This cover sheds spray and sun from the avionics on a crop drone's front deck. 200 a year.

Datum: the aircraft's middle at arm height; x forward, z up, mm.

- It lifts off upward with the arms in place. These are 40 mm tubes: one along x, one each side through (246, ±194) heading 68.5°. Each carries a rubber grommet of 30.3 mm radius, straight-sided down to z = -30, that fills the cover's opening and stays on the arm.
- Floor and deck reach x = 332.5 and z = ±27.5. Avionics and cables reach z = 53.
- M3 threads: in the rails' outer faces at (158, ±180, -15), and in brackets at (325, ±85, -9) that face 15° outward and lean 3° inward. The brackets touch the cover; at each rail screw a 3 mm rubber washer, squeezed to about 2.5 mm, fills the gap between rail and cover.
- Two antennas at (214, ±108) need level seats at z = 95 for domes of 43 mm diameter, and an 8 mm hole.
- Behind it stands a tank, its face at x = 147 and its sides at y = ±177. A foam strip on the deck's edge, x = 152, meets the cover.

At 200 a year a forming tool pays where an injection mould this large would not. ASA sheet withstands sun and needs no paint. The wall is 2 mm.

Forming asks for draft and round edges: the outer walls lean 3°, the back leans 17° away from the tank, and main edges have a 7 mm radius. The roof falls forward, steeper toward the nose, so liquid runs off.

Three arches of 30 mm radius are routed round the arms. They are open at the rim, 30 mm below the arm axes, so the cover lifts straight off. Two low wings run back along the rails beside the tank, 178 mm from the centreline.

The antenna seats are cones with 14° of taper, rising to z = 95. After the 4 mm edge radius their flat is still about 45 mm across, enough for the 43 mm domes. Corners will form thinner than the flats, so a first sheet should be measured there.

CAD program (build123d, mm):

```python
"""Front canopy."""

import functools
import math
from build123d import *

ARM_Z = 592  # arm axes over the floor
END_MOTOR_X = 825
SIDE_MOTOR = (512, 870)
SIDE_HEADING = 68.5
END_REACH, SIDE_REACH = 416, 655  # hinge pin to rotor
FRONT_ROLL, REAR_ROLL = 15, 20  # the front side arms fold upward, the rear ones downward, so that they cross
RAIL_H = 50
SKIRT_SCREW_X, SKIRT_SCREW_Z = 158, -15
ARCH_R = 30
CANOPY_WALL, CANOPY_R, CANOPY_DRAFT, CANOPY_RIM = 2, 7, 3, -30
CANOPY_SIDE, WING_TOP, WING_GAP = 183.7, 32, 178
FLARE_AT, FLARE_HEADING = 166, 115
ARCH_WALL = -72  # along a side arm from its hinge pin
NOSE_Y = 45
FRONT = dict(nose=337, cheek=15, wing=124, back=152)
REAR = dict(nose=330, cheek=11, wing=153, back=166)
FRONT_BACK_LEAN = 17
FRONT_ROOF = [((170, 0, 82), 8, 0), ((254, 0, 70), 17, 0), ((170, 70, 82), 8.5, 11)]  # a point, fall forward, fall outward
REAR_ROOF = [((240, 0, 49), 0, 0), ((290, 0, 49), 6, 0), ((240, 80, 49), 0, 2.5)]
BATTERY_NOTCH = [(237, 62), (196, 98), (CANOPY_WALL + 164.5, WING_GAP)]  # depth and half width of each step
DOME_X, DOME_Y, PEDESTAL_TOP, PEDESTAL_R, PEDESTAL_TAPER, PEDESTAL_BLEND = 214, 108, 95, 25.5, 14, 5
DOME_WAY = 8
BRACKET_Y = 85
BRACKET_HOLES = (18, 16)
HALF_RAIL = RAIL_H / 2
DOMES = [(DOME_X, DOME_Y), (DOME_X, -DOME_Y)]
CLEAR = {2: 2.4, 3: 3.4, 4: 4.5, 5: 5.5, 6: 6.6}
DOWN = (Align.CENTER, Align.CENTER, Align.MAX)
SIDES = (1, -1)
sin = lambda degrees: math.sin(math.radians(degrees))
cos = lambda degrees: math.cos(math.radians(degrees))
tan = lambda degrees: math.tan(math.radians(degrees))
ARMS = [
    ((END_MOTOR_X, 0), 0, END_REACH, 0, -1),
    (SIDE_MOTOR, SIDE_HEADING, SIDE_REACH, 90 + FRONT_ROLL, 1),
    ((-SIDE_MOTOR[0], SIDE_MOTOR[1]), 180 - SIDE_HEADING, SIDE_REACH, REAR_ROLL - 90, -1),
    ((-END_MOTOR_X, 0), 180, END_REACH, 0, 1),
    ((-SIDE_MOTOR[0], -SIDE_MOTOR[1]), 180 + SIDE_HEADING, SIDE_REACH, 90 - REAR_ROLL, 1),
    ((SIDE_MOTOR[0], -SIDE_MOTOR[1]), -SIDE_HEADING, SIDE_REACH, -90 - FRONT_ROLL, -1)]
PODS = [Pos(*motor, ARM_Z) * Rot(0, 0, heading) for motor, heading, *_ in ARMS]
ROOTS = [pod * Pos(-arm[2], 0, 0) for pod, arm in zip(PODS, ARMS)]


def spot(place, *point):
    return tuple(round(v, 3) for v in (place * Pos(*point)).position)


def outline(points, plane=Plane.XY):
    """A closed outline; a third number rounds that corner."""
    area = sum(a[0] * b[1] - a[1] * b[0] for a, b in zip(points, [*points[1:], points[0]]))
    with BuildSketch(plane) as sketch:
        Polygon(*[p[:2] for p in (points if area > 0 else points[::-1])], align=None)
        for x, y, radius in (p for p in points if len(p) > 2 and p[2]):
            fillet(sketch.vertices().sort_by_distance((x, y, 0))[0], radius)
    return sketch.sketch


def holes(points, d, top, depth, plane=Plane.XY):
    """Holes from the height top, down the plane's normal."""
    with Locations(*[plane.location * Pos(*p, top) for p in points]):
        Cylinder(d / 2, depth, align=DOWN, mode=Mode.SUBTRACT)


def facet(point, heading, lean):
    """A face through point that looks toward heading, tipped upward by lean."""
    return Plane(point, z_dir=(cos(heading) * cos(lean), sin(heading) * cos(lean), sin(lean)))


def both_sides(planes):
    flip = lambda v: (v.X, -v.Y, v.Z)
    return [*planes, *(Plane(flip(p.origin), z_dir=flip(p.z_dir)) for p in planes if abs(p.z_dir.Y) > 1e-6)]


def rounded_body(planes, radius, skin=0):
    """What lies behind all the planes, with every edge rounded, less a skin."""
    with BuildPart() as body:
        Box(900, 900, 900)
        for plane in planes:
            split(bisect_by=plane.offset(-radius), keep=Keep.BOTTOM)
        offset(amount=radius - skin, kind=Kind.ARC)
    return body.part


def creases(body):
    """The edges at which faces meet at an angle."""
    sides = {}
    for face in body.faces():
        for edge in face.edges():
            sides.setdefault(edge, []).append(face)
    return [edge for edge, faces in sides.items() if len(faces) == 2 and edge.length > 0.01 and faces[0].normal_at(edge @ 0.5).get_angle(faces[1].normal_at(edge @ 0.5)) > 5]


def bay_walls(bay):
    """A canopy's upright faces on the +y side, from the rail to the nose: a point at the height of the arms, and a heading."""
    return [((0, CANOPY_SIDE), 90), ((FLARE_AT, CANOPY_SIDE), FLARE_HEADING), (spot(ROOTS[1], ARCH_WALL, 0, 0)[:2], SIDE_HEADING),
            ((bay["nose"], NOSE_Y), bay["cheek"]), ((bay["nose"], 0), 0)]


def bracket_places(bay):
    """On the floor, at the inside of the canopy's two cheeks; x looks out of the wall."""
    x = bay["nose"] - (BRACKET_Y - NOSE_Y) * tan(bay["cheek"])
    inside = HALF_RAIL * tan(CANOPY_DRAFT) - CANOPY_WALL / cos(CANOPY_DRAFT)
    return [Pos(x, s * BRACKET_Y, -HALF_RAIL) * Rot(0, 0, s * bay["cheek"]) * Pos(inside, 0, 0) for s in SIDES]


def arch(radius, drop):
    with BuildSketch() as sketch:
        Circle(radius)
        Rectangle(2 * radius, drop, align=(Align.CENTER, Align.MAX))
    return sketch.sketch


BRACKET_SCREW = Rot(0, -CANOPY_DRAFT, 0) * Pos(0, 0, BRACKET_HOLES[1]) * Rot(0, 90, 0)


def skirt_screw(side):
    """On the outside of a canopy's skirt, with z outward."""
    return Pos(SKIRT_SCREW_X, side * (CANOPY_SIDE - (SKIRT_SCREW_Z - 2.85) * tan(CANOPY_DRAFT)), SKIRT_SCREW_Z) * Rot(-90 * side, 0, 0)


@functools.cache
def canopy_body(front, skin):
    """The formed shape before it is trimmed: the hood, and a low step that gives the two wings along the rails."""
    bay, roof = (FRONT, FRONT_ROOF) if front else (REAR, REAR_ROOF)
    side, *walls = [facet((*point, 0), heading, CANOPY_DRAFT) for point, heading in bay_walls(bay)]
    tops = [Plane(point, z_dir=(tan(forward), tan(outward), 1)) for point, forward, outward in roof]
    back = facet((bay["back"], 0, WING_TOP), 180, FRONT_BACK_LEAN if front else 2 * CANOPY_DRAFT)
    bottom = facet((0, 0, CANOPY_RIM - 30), 0, -90)
    ends = [facet((bay["wing"] - 12, 0, 0), 180, 5), facet((FLARE_AT + 25, 0, 0), 0, 5)]
    with BuildPart() as body:
        add(rounded_body(both_sides([*walls, *tops, back, bottom]), CANOPY_R, skin))
        add(rounded_body(both_sides([side, *ends, facet((0, 0, WING_TOP), 0, 90), bottom.offset(-5)]), 4, skin))
        if front:
            r, top, low = PEDESTAL_R - skin * tan(45 - PEDESTAL_TAPER / 2), PEDESTAL_TOP - skin, PEDESTAL_TOP - 44
            cone = outline([(0, low), (r + (top - low) * tan(PEDESTAL_TAPER), low), (r, top, 4 - skin), (0, top)], Plane.XZ)
            with Locations(*DOMES):
                add(Solid.revolve(cone.face(), 360, Axis.Z))
            fillet([edge for edge in creases(body.part) if edge.center().Z > WING_TOP + 10], PEDESTAL_BLEND + skin)
    return body.part


def canopy_opening(front):
    """What is routed out of the top, toward the tank or round the battery."""
    steps = [(FRONT["back"] - 0.5, WING_GAP)] if front else BATTERY_NOTCH
    half = [corner for (x, y), after in zip(steps, [*steps[1:], (100,)]) for corner in ((x, y, 6.5), (after[0], y, 3))]
    return outline([*half, *((x, -y, r) for x, y, r in half[::-1])])


def arch_places(bay):
    """The middle of each arch, in the canopy's outer face; x looks out of the wall."""
    down = Pos(0, 0, -ARM_Z)
    return [Pos(bay["nose"], 0, 0), down * ROOTS[1] * Pos(ARCH_WALL, 0, 0), down * ROOTS[5] * Pos(ARCH_WALL, 0, 0)]


front = True

bay = FRONT if front else REAR
with BuildPart() as hood:
    add(canopy_body(front, 0))
    add(canopy_body(front, CANOPY_WALL), mode=Mode.SUBTRACT)
    split(bisect_by=Plane.XY.offset(CANOPY_RIM))
    split(bisect_by=Plane.YZ.offset(bay["wing"]))
    extrude(canopy_opening(front), PEDESTAL_TOP, mode=Mode.SUBTRACT)
    for place in arch_places(bay):
        extrude(place * Plane.YZ.location * arch(ARCH_R, 2 * ARCH_R), 6, both=True, mode=Mode.SUBTRACT)
    for place in [*map(skirt_screw, SIDES), *(p * BRACKET_SCREW * Pos(0, 0, CANOPY_WALL) for p in bracket_places(bay))]:
        holes([(0, 0)], CLEAR[3], 1, CANOPY_WALL + 2, Plane(place))
    if front:
        holes(DOMES, DOME_WAY, PEDESTAL_TOP, CANOPY_WALL)

result = hood.part
```
